A servo motor carries its encoder and lead plugs at the rear, open to the workshop. This part shuts them in and comes off for service.

- It joins the rear shield: 116 mm square with 13 mm corners cut off, a Ø102 bore 6 mm deep, and four M4 threads, 9.5 mm deep, on an 83 mm square.
- An O-ring of 1.5 mm cord lies in a recess at the mouth of that bore, Ø106 and 1.2 mm deep, and must be closed in by the joint.
- Behind the joint stand the encoder, Ø56 and 25 mm long, and slack leads within Ø94 that reach almost as far back. The leads' plugs stand in the bore, within Ø96.1, and reach 1 mm behind the joint.
- Coolant spray and swarf, IP65; knocks from tools and handling.
- The inside gets hot, and the encoder's life depends on losing that heat.
- 1,500 a year.

Sealing, knocks and heat all point to a metal shell, so I cast it in aluminium A356 in a metal mould. Only the joint is turned and the screw holes drilled.

The outside follows the motor's 116 mm octagon and tapers to 110 mm over 35 mm. The inside is round, widening from Ø95 to Ø98 toward the joint, where it clears the lead plugs by 0.7 mm. Both tapers let the casting leave the mould. The end wall is 4 mm thick and stands 6 mm behind the encoder.

A Ø101.94 spigot, 5 mm long, slides into the shield's bore and centres the cover, while the flat face closes the O-ring's groove.

The screws sit at the corners, outside the seal, so no water passes along their threads to the encoder. Each head sits at the bottom of a 27 mm deep tapered pocket. That leaves 8 mm under it, and an M4 × 16 screw reaches 8 mm into the shield.

The part in CadQuery (millimetres):

```python
"""Encoder cover. z = 0 is the outside of the end wall; the joint's face is at z = 35, and the spigot points to +Z."""

import cadquery as cq

SLIP = 0.06
CLEAR = {3: 3.4, 4: 4.5, 5: 5.5, 8: 9, 10: 11, 12: 13.5}
COVER_L = 35
BODY = 116
BODY_CORNER = 13
BLEND = 3
COVER_SPIGOT = 102
SPIGOT_L = 5


def square_of(side):
    return [(sx * side / 2, sy * side / 2) for sx, sy in ((1, 1), (-1, 1), (-1, -1), (1, -1))]


def octagon(width, corner, z=0, blend=BLEND):
    """A square with its corners cut off and the edges blended."""
    outline = (
        cq.Sketch()
        .rect(width, width)
        .vertices()
        .chamfer(corner)
        .reset()
        .vertices()
        .fillet(blend)
        .reset()
    )
    return outline.moved(cq.Location((0, 0, z)))


COVER_SCREWS = 83
COVER_END, COVER_EDGE, COVER_WALL, COVER_SEAT = 110, 2, 4, 27
COVER_ROOM = [(95, COVER_WALL), (98, COVER_L + SPIGOT_L)]
COVER_POCKET = [(12, 0), (9, COVER_SEAT)]

body = (
    cq.Workplane("XY")
    .placeSketch(octagon(COVER_END, BODY_CORNER), octagon(BODY, BODY_CORNER, COVER_L))
    .loft()
    .faces("<Z")
    .edges()
    .fillet(COVER_EDGE)
)

lip = (
    cq.Workplane("XY", origin=(0, 0, COVER_L))
    .circle((COVER_SPIGOT - SLIP) / 2)
    .extrude(SPIGOT_L)
    .faces(">Z")
    .edges()
    .chamfer(0.5)
)

room = (
    cq.Workplane("XZ")
    .moveTo(0, COVER_ROOM[0][1])
    .lineTo(COVER_ROOM[0][0] / 2, COVER_ROOM[0][1])
    .lineTo(COVER_ROOM[1][0] / 2, COVER_ROOM[1][1])
    .lineTo(0, COVER_ROOM[1][1])
    .close()
    .revolve(360, (0, 0), (0, 1))
    .faces("<Z")
    .edges()
    .fillet(4)
)

pocket = cq.Solid.makeCone(COVER_POCKET[0][0] / 2, COVER_POCKET[1][0] / 2, COVER_SEAT)
screws = cq.Workplane("XY").pushPoints(square_of(COVER_SCREWS))
pockets = screws.eachpoint(lambda loc: pocket.moved(loc))
holes = (
    cq.Workplane("XY")
    .pushPoints(square_of(COVER_SCREWS))
    .circle(CLEAR[4] / 2)
    .extrude(COVER_L + SPIGOT_L)
)

result = body.union(lip).cut(room).cut(pockets).cut(holes)
```
